Requirements for the mounting of a small hydraulic cylinder that works the lock of an excavator's tool coupler:

1. It is welded between two coupler plates, 214 apart.
2. The cylinder's foot, 44 × 130, rests on it, 235 from the coupler's pivot, measured along the cylinder, whose axis passes 354 beside the pivot. Two M12 screws, 50 to each side of the middle, go through the mounting into the foot, which has threads 20 deep.
3. Unlocking pulls the foot away from the mounting with up to 28 kN. Locking presses it on with 11 kN.
4. Beyond it a 65 mm tool pin crosses the coupler, its centre 300 from the pivot, measured the same way, and 310 beside it. It must stay free.
5. It works in sea water and sand, and two are needed a year.

Unlocking is the hard case, since the two screws then pull on the plate between its welded ends. I use a flat piece of 20 mm S355, 214 × 120, laser-cut and drilled.

Each screw pulls with 14 kN, 57 from the nearer coupler plate. Even with free ends that bends the plate with 14,000 × 57 / 7,100 = 112 MPa, counted beside the holes. The welded ends lower it, but the screws stand only 25 from one edge, which raises it there.

The plate lies from 235 to 255 from the pivot. The tool pin's surface begins at 267.5, so 12.5 stay free. The heads of the screws stand 12 high on that side, but 44 beside the pin's centre, which leaves over 15 between them and the pin. Plain 13.5 holes let the screws go in from the pin's side while no tool is on; an M12 × 35 then has 15 of thread in the foot.

The part in build123d (millimetres):

```python
"""Lock seat. The origin lies midway between the screws, on the face toward the tool pin, 255 from the pivot.
z points to the cylinder's foot, and x away from the pivot."""

from build123d import *

def grid(xs, ys):
    return [(x, y) for x in xs for y in ys]


def either(size, middle=0):
    return (middle - size, middle + size)


CLEAR = {3: 3.4, 5: 5.5, 6: 6.6, 8: 9, 10: 11, 12: 13.5, 16: 17.5, 20: 22}
BUSH_FLANGE = 4
END_PLAY = 1
STICK_HALF = 100
NOSE_HALF = STICK_HALF + 2
ROCKER_Y = NOSE_HALF + BUSH_FLANGE + END_PLAY


def between(xs, ys, mode=Mode.ADD):
    """A rectangle from one x and y to another."""
    with Locations((sum(xs) / 2, sum(ys) / 2)):
        Rectangle(abs(xs[1] - xs[0]), abs(ys[1] - ys[0]), mode=mode)


def holes(diameter, places, origin=(0, 0)):
    """Round holes in the open sketch."""
    with Locations(*[(origin[0] + place[0], origin[1] + place[1]) for place in places]):
        Circle(diameter / 2, mode=Mode.SUBTRACT)


LOCK_SCREWS = grid([0], either(50))
LOCK_SEAT_T = 20

with BuildPart() as seat:
    with BuildSketch():
        between((-95, 25), either(ROCKER_Y))
        holes(CLEAR[12], LOCK_SCREWS)
    extrude(amount=LOCK_SEAT_T)

result = seat.part
```
